Between a drone's two rotors, this frame holds both steering servos and the housing on a still 17 mm mast. Datum: mast axis and servo mid-plane.

- Two control balls, 21 mm across on sleeves 18.6 mm outside, slide on the mast from either side and must be held with their feet at z = ±5.3 mm.
- Each servo is 23.5 x 16.8 x 8 mm. Its lugs are 1 mm thick, centred on z = 0, with M2 screws at (-7, 14.3) and (21.1, 14.3) for one, and (-14.3, 7) and (-14.3, -21.1) for the other. The bodies start 9.7 mm from the axis.
- Upper and lower housing halves each bear at z = ±5.3 and take three M2 screws, 29.3 mm out at -45, 90 and 180 degrees. Inside them there is 33 mm of radius.
- An M3 dog-point screw at -25 degrees, z = 2.2, keys the frame to the mast.
- Servo plugs pass a 5.5 mm hole at 135 degrees, z = 0.
- Stall torque: 0.5 N m per servo.
- 150 a year.

One piece can do three jobs here: space the balls, carry the servos and hold the housing. I mill it from 7075. Hub, pads, tray and upright holes come in one set-up, which keeps the servos true to the mast.

The hub is 10.6 mm high, exactly the distance between the balls' feet. It is 19 mm across and so passes the servos with 0.2 mm to spare. A boss beside it gives the set screw 3.5 mm of thread, which the 1 mm wall of the hub couldn't.

The four servo pads end at z = -0.5, under the lugs, and are 4.8 mm thick for their threads.  Between the pads runs a tray only 1.2 mm thick, 0.1 mm below the servos.

Three 5 mm posts stand the full height, so the screws of both housing halves share one threaded hole each. The post at -45 degrees stands on a 3 mm wide arm.

CAD program (CadQuery, mm):

```python
"""Servo frame."""

import math
import cadquery as cq

MAST_D = 17
SERVO_SIZE = (23.5, 16.8, 8)
SERVO_X = -4.7
SERVO_Y = 9.7
SERVO_LUG_Y = SERVO_Y + 4.6
SERVO_LUG_OUT = 2.3
SERVO_LUG_T = 1
SERVO_LUGS = [(SERVO_X - SERVO_LUG_OUT, SERVO_LUG_Y), (SERVO_X + SERVO_SIZE[0] + SERVO_LUG_OUT, SERVO_LUG_Y)]
FRAME_HUB_D, FRAME_H, FRAME_PAD_D, FRAME_ARM_W, FRAME_BOSS = 19, 10.6, 5, 3, 2.5
BOWL_SCREW_R = 29.3
BOWL_SCREW_ANGLES = (-45, 90, 180)


def polar(r, angle, *z):
    return (r * math.cos(math.radians(angle)), r * math.sin(math.radians(angle)), *z)


def facing(point, direction):
    """A workplane whose z points along the direction."""
    return cq.Workplane(cq.Plane(origin=point, normal=direction))


SERVO_WIRE_D, SERVO_WIRE_ANGLE, DOG_ANGLE, DOG_Z = 5.5, 135, -25, 2.2  # the window passes a servo's plug
FRAME_PAD_Z, FRAME_WEB_Z = -SERVO_LUG_T / 2, -SERVO_SIZE[2] / 2 - 0.1
FRAME_LUGS = [*SERVO_LUGS, *[(-y, -x) for x, y in SERVO_LUGS]]
FRAME_PADS = [polar(BOWL_SCREW_R, a) for a in BOWL_SCREW_ANGLES]

pad_d = 2 * SERVO_LUG_OUT - 0.4
(x0, y0), (x1, _) = SERVO_LUGS
tray = [(0, 0), (7, 4), (9, SERVO_Y + 1), (x1, SERVO_Y + 1), (x1 + pad_d / 2, y0 - 1), (x1 + pad_d / 2, y0 + 1.5), (FRAME_PADS[1][0] + 1.5, FRAME_PADS[1][1] + 1),
        (FRAME_PADS[1][0] - 1.5, FRAME_PADS[1][1] + 1), (x0 - 1.5, y0 + 1.5), (-11, 11)]

bottom = cq.Workplane("XY", origin=(0, 0, -FRAME_H / 2))
web = (
    bottom.polyline([*tray, *[(-y, -x) for x, y in tray[-2:0:-1]]])
    .close()
    .extrude(FRAME_H / 2 + FRAME_WEB_Z)
)
lugs = bottom.pushPoints(FRAME_LUGS).circle(pad_d / 2).extrude(FRAME_H / 2 + FRAME_PAD_Z)
arm = (
    bottom.transformed(rotate=(0, 0, BOWL_SCREW_ANGLES[0]))
    .center(BOWL_SCREW_R / 2, 0)
    .rect(BOWL_SCREW_R, FRAME_ARM_W)
    .extrude(FRAME_H / 2 + FRAME_PAD_Z)
)
hub = (
    cq.Workplane("XY")
    .pushPoints([polar(FRAME_BOSS / 2, DOG_ANGLE)])
    .slot2D(FRAME_BOSS + FRAME_HUB_D, FRAME_HUB_D, DOG_ANGLE)
    .extrude(FRAME_H / 2, both=True)
)
pads = cq.Workplane("XY").pushPoints(FRAME_PADS).circle(FRAME_PAD_D / 2).extrude(FRAME_H / 2, both=True)

top = cq.Workplane("XY", origin=(0, 0, FRAME_H / 2))
frame = (
    web.union(lugs).union(arm).union(hub).union(pads)
    .copyWorkplane(top)
    .pushPoints([*FRAME_LUGS, *FRAME_PADS])
    .hole(2)
    .copyWorkplane(top)
    .pushPoints([(0, 0)])
    .hole(MAST_D)
    .copyWorkplane(facing(polar(FRAME_HUB_D / 2, SERVO_WIRE_ANGLE, 0), polar(1, SERVO_WIRE_ANGLE, 0)))
    .pushPoints([(0, 0)])
    .hole(SERVO_WIRE_D, 4)
    .copyWorkplane(facing(polar(FRAME_HUB_D / 2 + FRAME_BOSS, DOG_ANGLE, DOG_Z), polar(1, DOG_ANGLE, 0)))
    .pushPoints([(0, 0)])
    .hole(3, 2 + FRAME_BOSS)
)

result = frame
```
